Cooling water, 1.5 L/min at up to 4 bar, must be led from the back of a pump's 228 mm body, round its left side, to cool an upright outlet pipe 60.3 mm across whose axis is 185 mm in front of the body's. Heights are from the pump's foot: the water arrives in a sleeve bored 10.2 mm at the very back, 120.6 mm from the body's axis and 183.4 mm up, heading left, and on the way the part must lie on a switch pad at the back left whose top is at 174.3 mm. It ends 5 mm deep in a socket bored 10.2 mm, 213 mm up, whose axis passes in front of the pipe 35.25 mm from the pipe's axis, heading right and 36° towards the back, and whose mouth is 22 mm past the point of tangency; 300 a year.

The run has to touch body, pad and pipe so that it can be brazed to them and draw heat, and one continuous tube needs no joint on the way. I take soft copper, 10 x 1 mm. Its 8 mm bore passes 1.5 L/min at about 0.5 m/s, and 4 bar stresses the wall by only about 2 MPa.

From the sleeve, which holds the tube a little off the wall, an 85 mm bend brings it in to the body. It then follows the body at a centre-line radius of 119.1 mm, falling gently, and lies on the pad for brazing. A 12 mm straight takes it off the body, and a reverse bend, again of 85 mm, leads it to the pipe.

There it winds 2.35 turns upward, anticlockwise from above, at an even 27 mm pitch, which brings it out at the socket's height and angle. The tightest bend has a centre-line radius of 35.25 mm, three and a half diameters, so the tube bends without collapsing. With level straights the slope would break sharply at the ends of the bends, by up to about 16° at either end of the reverse bend. So the straights bow to take up the slopes: the 12 mm one steepens the fall from 2.4° to 14°, the 20 mm one before the pipe turns that into the winding's rise of 7°, and 4.5 mm beside each other bend's end does the rest. None of these bows is tighter than about 37 mm in radius.

CAD program (build123d, mm):

```python
"""Foreline coil.

The origin is the tube's end in the sleeve, 120.6 mm behind the body's axis and 183.4 mm above the pump's foot;
x is to the right, y to the back and z up.
"""

from math import acos, copysign, cos, degrees, radians, sin
from build123d import *

GAP = 0.1  # a side, where pieces are welded or brazed
BODY_R = 114
FORE_Y = -185
RISER_D = 60.3
PIPE_D, COIL_TOP, COIL_PITCH, COIL_TURNS, OUTLET_Z = 10, 406, 31, 7, 213
OUTLET_ANGLE = 36  # degrees from rightward towards the back, in which the tube leaves the pipe
RISER_PITCH, RISER_TURNS = 27, 2.25 + OUTLET_ANGLE / 360  # wound at one even pitch
PIPE_T = 1
LEAD_ANGLE = 25
LIFT_ANGLE = 45
ROLLED_R = 85
SLEEVE_D = 13
OUTLET_X = 22
SOCKET_LAP = 5
EASE_L = 4.5  # straight beside a bend, in which the tube takes up the bend's slope
LEAVE_L = 12  # straight on which it leaves the body and steepens
LIFT_DROP = 3.4  # in the first bend; it sets the tube down on the switch pad
COIL_R, RISER_COIL_R = BODY_R + PIPE_D / 2 + GAP, (RISER_D + PIPE_D) / 2 + GAP
WINDING = 360 * COIL_TURNS + 90 - LEAD_ANGLE
JOINT = Vector(0, BODY_R + SLEEVE_D / 2 + GAP, COIL_TOP - COIL_PITCH * WINDING / 360)  # middle of the sleeve, from the body's axis and the pump's foot
LIFT = radians(LIFT_ANGLE)
LINK_R = ((COIL_R + ROLLED_R) ** 2 + LEAVE_L ** 2) ** 0.5  # from the body's axis to the reverse bend's
LINK = acos((RISER_COIL_R + ROLLED_R) / LINK_R) - acos((COIL_R + ROLLED_R) / LINK_R)
LIFT_L = (JOINT.Y - ROLLED_R - (COIL_R - ROLLED_R) * cos(LIFT)) / sin(LIFT)
JOINT_L = (COIL_R - ROLLED_R) * sin(LIFT) - LIFT_L * cos(LIFT)
REACH_L = -FORE_Y - (COIL_R + ROLLED_R) * sin(LINK) - LEAVE_L * cos(LINK)  # straight before the pipe


def falling(r, angle):
    """A left bend that sinks by COIL_PITCH a turn."""
    return r, angle, -COIL_PITCH * angle / 360


def slope(move):
    """Rise of a bend for each millimetre of its plan; 0 for a straight, which is level where it meets another."""
    return move[2] / (move[0] * radians(abs(move[1]))) if isinstance(move, tuple) else 0


LIFT_BEND = (ROLLED_R, LIFT_ANGLE, -LIFT_DROP)
BODY_BEND = falling(COIL_R, 90 - LIFT_ANGLE + degrees(LINK))
RISER_BEND = (RISER_COIL_R, 360 * RISER_TURNS, RISER_PITCH * RISER_TURNS)
# Heights at which the tube leaves the body and meets the pipe, and the slope of the reverse bend that joins them
LEAVE_Z = JOINT.Z + LIFT_BEND[2] + BODY_BEND[2] + EASE_L * (slope(LIFT_BEND) + slope(BODY_BEND) / 2)
RISER_Z = OUTLET_Z - RISER_BEND[2] - EASE_L * slope(RISER_BEND) / 2
LINK_SLOPE = ((RISER_Z - LEAVE_Z - (LEAVE_L * slope(BODY_BEND) + REACH_L * slope(RISER_BEND)) / 2)
              / (ROLLED_R * LINK + (LEAVE_L + REACH_L) / 2))

FORELINE_COIL = [JOINT_L - EASE_L, EASE_L, LIFT_BEND, EASE_L, LIFT_L - 2 * EASE_L, EASE_L, BODY_BEND, LEAVE_L,
                 (ROLLED_R, -degrees(LINK), LINK_SLOPE * ROLLED_R * LINK), REACH_L,
                 RISER_BEND, EASE_L, OUTLET_X + SOCKET_LAP - EASE_L]


def outward(angle):
    return Vector(1, 0).rotate(Axis.Z, angle)


def radial(angle, r, z):
    """A place round the z axis, with its own z outward and its y up."""
    return Rot(0, 0, angle + 90) * Pos(0, -r, z) * Rot(90, 0, 0)


def course(start, heading, moves):
    """Centre line of a bent tube; a straight length bows from the slope before it to the slope after it."""
    at, way, edges = Vector(start), outward(heading), []
    for before, move, after in zip([0, *moves], moves, [*moves[1:], 0]):
        if isinstance(move, tuple):
            r, angle, rise = move
            spoke = way.rotate(Axis.Z, -copysign(90, angle)) * r
            plane = Plane(at - spoke, spoke, (0, 0, rise or angle))
            bend = (Edge.make_helix(abs(360 * rise / angle), abs(rise), r, lefthand=angle * rise < 0) if rise
                    else Edge.make_circle(r, start_angle=0, end_angle=abs(angle)))
            edges.append(plane * bend)
            way = way.rotate(Axis.Z, angle)
        else:
            middle = at + (way + (0, 0, slope(before))) * (move / 2)
            end = middle + (way + (0, 0, slope(after))) * (move / 2)
            edges.append(Edge.make_line(at, end) if slope(before) == slope(after) else Edge.make_bezier(at, middle, end))
        at = edges[-1] @ 1
    return Wire(edges)


start = (0, 0, 0)
heading = 180
moves = FORELINE_COIL

with BuildPart() as part:
    with BuildSketch(Pos(start) * radial(heading, 0, 0)):
        Circle(PIPE_D / 2)
        Circle(PIPE_D / 2 - PIPE_T, mode=Mode.SUBTRACT)
    sweep(path=course(start, heading, moves), is_frenet=True)

result = part.part
```
